A curved cover panel on a toy robot arm's column ends bluntly, and this piece carries its surface on into a tapering, metal-looking tip. Take x along the panel from the joint, y across it and z outward, with zero on the first of two axles. Both are cross-shaped, 4.75 mm across with 1.8 mm ribs, and stand 8 mm out of the panel along x, at y 0, z 0 and at y -16, z 8. The panel's outer face is a quarter ellipse centred at y -15, z -2, with half-axes of 18.9 mm in y and 13.9 mm in z; it runs on flat to y -19.9, and the panel's back lies at z -3.9. Expect knocks from hands, indoors. The tip points to +x, and 40,000 are needed a year.

The surface has to run through the joint, so the piece is a 1.4 mm skin on the panel's own ellipse, starting 0.1 mm from the joint. In plan it steps and slopes from the full width down to a tip about 6 mm wide, 38 mm out.

A knock on that tip has a long lever. Both axles are therefore used: each enters a blind cross socket 7.9 mm deep, in a lug that grows out of the skin. The sockets lie 16 mm apart across and 8 mm apart in height, so the tip cannot rock on a single axle.

There are also two pin holes, one 12 mm from the joint with the skin opened above it, and one near the tip that faces sideways. The eye round the sideways one ends 3.1 mm inward of the hole's middle, at y -12.9, where a pin's lips spring out. At 3.7 mm, as on its other side, it would be 0.6 mm too long: a pin would go in but not snap. The skin lies close above, so a small hollow thins it to 0.9 mm over the upper lip.

Injection moulding in ABS suits the thin curved shell. The tool parts through the skin, slides form the sockets and the sideways pin hole, and silver paint gives the metal look. Solid up to the face, the lug over the first socket would be about 4 mm thick against the skin's 1.4 mm, and the face would sink there and show it under the paint. That lug is therefore cored out above the socket, from the joint end and with the socket's own slide, 7.9 mm deep. This leaves about 1.5 mm under the face, 1.3 mm over the socket and 1 mm at the side, where a thicker wall would itself mark the face. About 2 mm stays on that lug's flank, and 3 mm beside the upper arm of the second socket's cross, where no core fits. A fainter mark may show there, so the gate goes at the joint end, to pack both lugs well.

The model, in CadQuery:

```python
"""Silver left fairing."""

import math
import cadquery as cq

M = 8  # one module: the hole pitch
BEAM_W = 7.4
BEAM_T = 7.8
HOLE_D, SINK_D, SINK_FLOOR = 4.9, 6.2, 3.1  # pin hole, its counterbore, and the counterbore's floor from the middle
CROSS_D, CROSS_RIB = 4.72, 1.82  # cross hole: the flanks slide and drive; the tips grip on a short land, about 10 N
CROSS_LAND, CROSS_MOUTH = 1, 4.85  # half of that land, and the size that the tips open to
END_PLAY = 0.1  # each element ends this far short of its module
PIN_LIP, LIP_ROOM = 5.6, 1.2  # across a pin's lips, and the length of the room that they spring into
SLEEVE_D = 7.2
DRAFT = 0.6
SKIN = 1.4
ARC_CENTRE, ARC_ACROSS, ARC_OUT, PANEL_EDGE = (-15, -2), 18.9, 13.9, -19.9  # the quarter ellipse that all curved panels share
PANEL_BOSS, PANEL_BOSS_SHIFT = 8.1, -0.2
FAIRING = [(0, 5), (9.6, 5), (9.6, 1.6), (19, 1.6), (21, -5), (37, -14), (38, -21), (0, -21)]
SOCKET_CORE = [(-2.7, 3.4), (0.4, 3.8), (-2.7, 6.8)]  # (y, z): the core-out between the first socket and the skin
PIN_HOLE = (1.5 * M, 0, 0)
SOCKETS = [(0.5 * M, 0, 0), (0.5 * M, -2 * M, M)]
TIP = (3.5 * M, -2 * M, M)


def lean(depth):
    return depth * math.tan(math.radians(DRAFT))


def turned(profile):
    """A body of revolution about Z from its (radius, z) profile."""
    return cq.Workplane("XZ").polyline(profile).close().revolve(360, (0, 0), (0, 1))


def mirrored(half):
    """A profile that is the same below z = 0 as above, from the axis round to the axis."""
    return [(0, -half[-1][1]), *[(r, -z) for r, z in reversed(half) if z], *half, (0, half[-1][1])]


def under_skin(depth):
    """All that lies more than depth under a curved panel's face. X runs along the panel, Z outward."""
    y, z = ARC_CENTRE
    across, out = ARC_ACROSS - depth, ARC_OUT - depth
    return (
        cq.Workplane("YZ")
        .moveTo(y - 3 * M, z - 2 * M)
        .lineTo(y + across, z - 2 * M)
        .lineTo(y + across, z)
        .ellipseArc(across, out, 0, 90)
        .lineTo(y - 3 * M, z + out)
        .close()
        .extrude(5 * M, both=True)
    )


def panel_body():
    """The skin with a lug round each socket and a boss round each pin hole."""
    body = under_skin(0).cut(under_skin(SKIN))
    x, y, z = PIN_HOLE
    lugs = [
        cq.Workplane("XY", origin=(x, y + PANEL_BOSS_SHIFT, z - BEAM_T / 2))
        .circle(PANEL_BOSS / 2 - 0.1)
        .extrude(2 * M, taper=-DRAFT)
    ]
    spread = 2 * lean(2 * M)
    for x, y, z in SOCKETS:
        lugs.append(
            cq.Workplane("XY", origin=(x + 0.4, y, z - BEAM_T / 2))
            .rect(M + 1.6, SLEEVE_D)
            .workplane(offset=2 * M)
            .rect(M + 1.6 + spread, SLEEVE_D + spread)
            .loft(ruled=True)
        )
    for lug in lugs:
        body = body.union(lug.intersect(under_skin(SKIN / 2)))
    room = cq.Workplane("XY", origin=(0, PANEL_EDGE, -BEAM_T / 2)).box(10 * M, 4 * M, 3 * M, centered=(True, False, False))
    return body.intersect(room)


r, sink, half = HOLE_D / 2, SINK_D / 2, M / 2

outline = (
    cq.Workplane("XY")
    .polyline([(max(x, END_PLAY), y) for x, y in reversed(FAIRING)])
    .close()
    .extrude(2 * M, both=True)
)
eye = turned(mirrored([(BEAM_W / 2, 0), (BEAM_W / 2 - lean(BEAM_T / 2), BEAM_T / 2)]))
part = panel_body().intersect(outline).union(eye.translate(PIN_HOLE))

# ends inward where the pin's lips spring out
tip_eye = (
    cq.Workplane(cq.Plane((TIP[0], TIP[1] - BEAM_W / 2, TIP[2]), (0, 0, 1), (0, 1, 0)))
    .center(M / 2, 0)
    .slot2D(M + BEAM_W, BEAM_W)
    .extrude(BEAM_W / 2 + SINK_FLOOR)
    .intersect(under_skin(SKIN / 2))
)
part = part.union(tip_eye)

# room in the skin for the upper lip
lip_room = (
    cq.Workplane(cq.Plane((TIP[0], TIP[1] + SINK_FLOOR, TIP[2]), (0, 0, 1), (0, 1, 0)))
    .circle(PIN_LIP / 2)
    .extrude(LIP_ROOM)
)
part = part.cut(lip_room)

# as deep as the socket, on the same slide
socket_core = cq.Workplane("YZ").polyline(SOCKET_CORE).close().extrude(M, taper=DRAFT)
part = part.cut(socket_core)

pin_hole = turned(mirrored([(r, 0), (r + lean(SINK_FLOOR), SINK_FLOOR), (sink, SINK_FLOOR), (sink + lean(1), half)]))
part = part.cut(pin_hole.translate(PIN_HOLE))

grip, mouth = CROSS_D / 2, CROSS_MOUTH / 2
tips = turned([(0, -half), (grip, -half), (grip, 2.5 * CROSS_LAND - half), (mouth, half), (0, half)])
socket = (
    cq.Workplane("XY")
    .box(M, CROSS_RIB, M)
    .union(cq.Workplane("XY").box(CROSS_RIB, M, M))
    .intersect(tips.rotate((0, 0, 0), (0, 0, 1), 45))
    .rotate((0, 0, 0), (0, 1, 0), -90)
)
for place in SOCKETS:
    part = part.cut(socket.translate(place))

side_hole = turned([(0, -half), (r, -half), (r + lean(SINK_FLOOR), SINK_FLOOR), (sink, SINK_FLOOR), (sink, half), (0, half)])
part = part.cut(side_hole.rotate((0, 0, 0), (1, 0, 0), 90).translate(TIP))

# over the pin hole the skin is opened down to the counterbore
scoop = turned([(0, SINK_FLOOR), (sink, SINK_FLOOR), (sink + lean(2 * M), 2 * M), (0, 2 * M)])
part = part.cut(scoop.translate(PIN_HOLE))

result = part
```
